- Closes the underside of a float's plastic skirt, so that nothing on deck or in the water touches the oil bladder just above.
- Seat: a recess 200 mm across and 7 mm deep, with a 178 mm opening in its middle. Datum is the recess's centre.
- Six M3 threaded inserts sit on a 188 mm circle, 60° apart, the first at 0°.
- Nothing, screw heads included, may stand below the skirt's foot. An M3 button head is 1.65 mm high.
- Water must enter at launch and move freely as the bladders above change by some 260 mL in 18 minutes. The air leaves through three notches at the top of the skirt.
- Comes off for every bladder inspection.
- Sea water, 18 months at a time; six a year.

Water moves at only 260 mL in 18 minutes, about 0.24 mL/s, so a few holes near the middle are ample and the rest can stay closed as a guard. A single hole 34 mm across would be too wide for a guard: fingers or a fitting on deck could pass it and reach the bladder, some 20 mm above. Twelve 10 mm holes on a 60 mm circle stop a finger and whatever else is thicker than 10 mm; their 942 mm² let the water through as well as its 908 mm². Something thinner, such as a screwdriver's blade, can still pass.

A flat disc routed from HDPE sheet needs no mould and doesn't corrode. It is 198 mm across, 1 mm clear of the recess all round. At 4 mm thick it leaves 3 mm of the recess's depth, and a 1.65 mm screw head then stays 1.35 mm above the deck.

Six 3.4 mm holes on the 188 mm circle take M3 screws. They leave 3.3 mm of plastic to the rim, enough for screws that hold only the floor itself. The disc has no top or bottom, so it can't be refitted the wrong way up.

CAD program (build123d, mm):

```python
"""Cowling floor."""

import math
from build123d import *

CLEAR = {3: 3.4, 4: 4.5, 5: 5.5, 6: 6.6}  # ISO 273 clearance holes
RECESS_D = 200
FLOOR_T = 4
FLOOD_D, FLOOD_PCD, FLOOD_COUNT = 10, 60, 12  # water passes these holes, and fingers don't
FLOOR_PCD = 188
FLOOR_SCREW_COUNT = 6
FLOOR_D = RECESS_D - 2


def polar(r, angle):
    return r * math.cos(math.radians(angle)), r * math.sin(math.radians(angle))


FLOOR_SCREWS = [polar(FLOOR_PCD / 2, 360 * k / FLOOR_SCREW_COUNT) for k in range(FLOOR_SCREW_COUNT)]

with BuildPart() as floor:
    with BuildSketch():
        Circle(FLOOR_D / 2)
        with PolarLocations(FLOOD_PCD / 2, FLOOD_COUNT):
            Circle(FLOOD_D / 2, mode=Mode.SUBTRACT)
    extrude(amount=FLOOR_T)
    with Locations(*FLOOR_SCREWS):
        Hole(CLEAR[3] / 2)

result = floor.part
```
